Each drive wheel of an 11 kg mower has one row of teeth and needs a second on its inboard side, for grip on wet slopes. Datum: the wheel's back face and its axis.
- The wheel has twelve teeth, the first centred at 0°, with lugs to 114.9 mm radius. The new row must not lift them off the ground.
- Three screw bosses for 4 mm thread-forming screws end at the back face, at 57 mm radius and 60°, 180° and 300°.
- Apart from its hollow teeth, the wheel's back is open inside 80 mm radius. Cover that from 35 mm radius outward, against clippings.
- A fixed bearing nose, 36 mm across, passes through the middle.
- Fixed screw heads begin 25 mm inboard of the back face.
- The row may have to carry the wheel's whole 7 N m and 55 N.
- Soil, stones and water; 40,000 a year.

Grip is best when the two rows take turns, so the ring has twelve teeth as well, set 15 degrees off the wheel's. Their tips lie at 112.5 mm, so that on hard ground the wheel still stands on its lugs. With a ring tooth straight down, the 9 mm wide lugs on either side reach only 114.9 cos 15° + 4.5 sin 15° = 112.15 mm. The tooth's flat tip reaches √(112.5² − 13²) = 111.75 mm and hangs 0.4 mm clear, which is more than the 0.25 mm of play in the ring's screw holes. Tips at 114 mm, though still inside the lugs' radius, would reach 113.26 mm and lift the lugs by 1.1 mm.

It is one moulding in PP-GF30, which doesn't swell in wet soil and is stiff enough for the teeth. A solid row would sink and cool slowly, so the teeth are hollow from the inboard side, with walls of about 3.6 mm. The row is 18 mm wide and ends 5 mm short of the wheel, 23 mm inboard at the far side, clear of the screw heads.

A 3.5 mm plate joins it to the wheel and covers the open back. The full 7 N m puts 7 / (3 × 0.057) = 41 N on each screw. The tooth's push of 7 / 0.1125 = 62 N and the 55 N add up to √(62² + 55²) / 3 = 28 N, so a screw bears up to 69 N across it, easy for 4 mm. The 66 mm hole leaves 15 mm round the bearing nose.

The part in build123d (millimetres):

```python
"""Inner ring."""

from math import asin, atan2, cos, degrees, radians, sin, tan
from build123d import *

DRAFT = 1
COVE = 1.5
CASE_COVE = 1.8
TEETH = 12
INNER_TREAD = (86, 112.5, 35, 26)  # the tips hang clear of hard ground, where the wheel stands on its lugs
RING_W = 23
RING_T = 3.5
RING_SCREW_R = 57
HOLLOW_TIP = 8  # what rounds the hollow of a tooth, before its wall is taken off
BIG = (3.2, 8, 4.5)
CUT = Mode.SUBTRACT


def polar(r, angle, about=(0, 0)):
    return about[0] + r * cos(radians(angle)), about[1] + r * sin(radians(angle))


def walk(corners, inset):
    """Each corner (x, y, radius) of an anticlockwise outline, drawn in by inset: its point, the ways in and out, the turn, its radius."""
    points = [Vector(c[0], c[1]) for c in corners]
    for i, p in enumerate(points):
        a, b = (p - points[i - 1]).normalized(), (points[(i + 1) % len(points)] - p).normalized()
        yield p + Vector(-a.Y - b.Y, a.X + b.X) * (inset / (1 + a.dot(b))), a, b, atan2(a.cross(b).Z, a.dot(b)), (*corners[i], 0)[2]


def outline(corners, z=0, inset=0):
    """Lines and corner arcs at height z."""
    stops, edges = [], []
    for p, a, b, turn, r in walk(corners, inset):
        p, r = p + Vector(0, 0, z), r and max(r - inset * (1 if turn > 0 else -1), 0.4)
        back = r * tan(abs(turn) / 2)
        stops.append((p - a * back, p + (b - a).normalized() * r * (1 / cos(turn / 2) - 1), p + b * back) if r else (p, None, p))
    for (start, middle, end), following in zip(stops, stops[1:] + stops[:1]):
        if middle is not None:
            edges.append(Edge.make_three_point_arc(start, middle, end))
        edges.append(Edge.make_line(end, following[0]))
    return Wire(edges)


def block(corners, z0, z1, draft=DRAFT, inset=0):
    """An outline extruded up or down from z0, narrowing by the draft."""
    return Solid.make_loft([outline(corners, z0, inset), outline(corners, z1, inset + abs(z1 - z0) * tan(radians(draft)))], True)


def level(shape, z):
    """The edges that lie flat at height z."""
    return [e for e in shape.edges() if all(abs((e @ u).Z - z) < 0.01 for u in (0, 0.5, 1))]


def rounded(body, z, r):
    """A body with its edges at height z rounded."""
    return body.fillet(r, level(body, z))


def roots(body, z, way=1):
    """The edges round all that stands on the level z, or that hangs from it if way is -1."""
    floors = [f for f in body.faces() if f.normal_at().Z * way > 0.999 and abs(f.center().Z - z) < 0.01]
    return [e for f in floors for wire in f.inner_wires() for e in wire.edges()]


def turned(profile, at=(0, 0)):
    """A profile of (radius, z) revolved about the upright through at."""
    return Pos(*at) * Solid.revolve(Face(Wire.make_polygon([(r, 0, z) for r, z, *_ in profile])), 360, Axis.Z)


def peg(at, d, z0, z1, draft=0.6):
    """A round boss or core pin, d across at z0."""
    return turned([(0, z0), (d / 2, z0), (d / 2 - abs(z1 - z0) * tan(radians(draft)), z1), (0, z1)], at)


def bore(at, d, z0, z1):
    return peg(at, d, z0, z1, 0)


def cogs(root, tip, root_width, tip_width, root_r=0, tip_r=0, phase=0):
    flanks = [(root, -root_width, root_r), (tip, -tip_width, tip_r), (tip, tip_width, tip_r), (root, root_width, root_r)]
    return [(*polar(radius, phase + 360 * k / TEETH + degrees(asin(width / 2 / radius))), r) for k in range(TEETH) for radius, width, r in flanks]


RING_SCREWS = [polar(RING_SCREW_R, a) for a in (60, 180, 300)]

tread = cogs(*INNER_TREAD, COVE, phase=180 / TEETH)
with BuildPart() as inner:
    add(block(tread, -RING_W, -5, 2))
    add(peg((0, 0), 164, -6, 0, 5))
    fillet(roots(inner.part, -5), COVE)
    add([rounded(block(cogs(*INNER_TREAD, COVE, HOLLOW_TIP, 180 / TEETH), -RING_W, -8.5, 2, 3.6), -8.5, CASE_COVE), rounded(peg((0, 0), 157, -9, -RING_T, 5), -RING_T, CASE_COVE), peg((0, 0), 66, -4, 1, 2)], mode=CUT)
    add([bore(at, BIG[2], -4, 1) for at in RING_SCREWS], mode=CUT)

result = inner.part
```
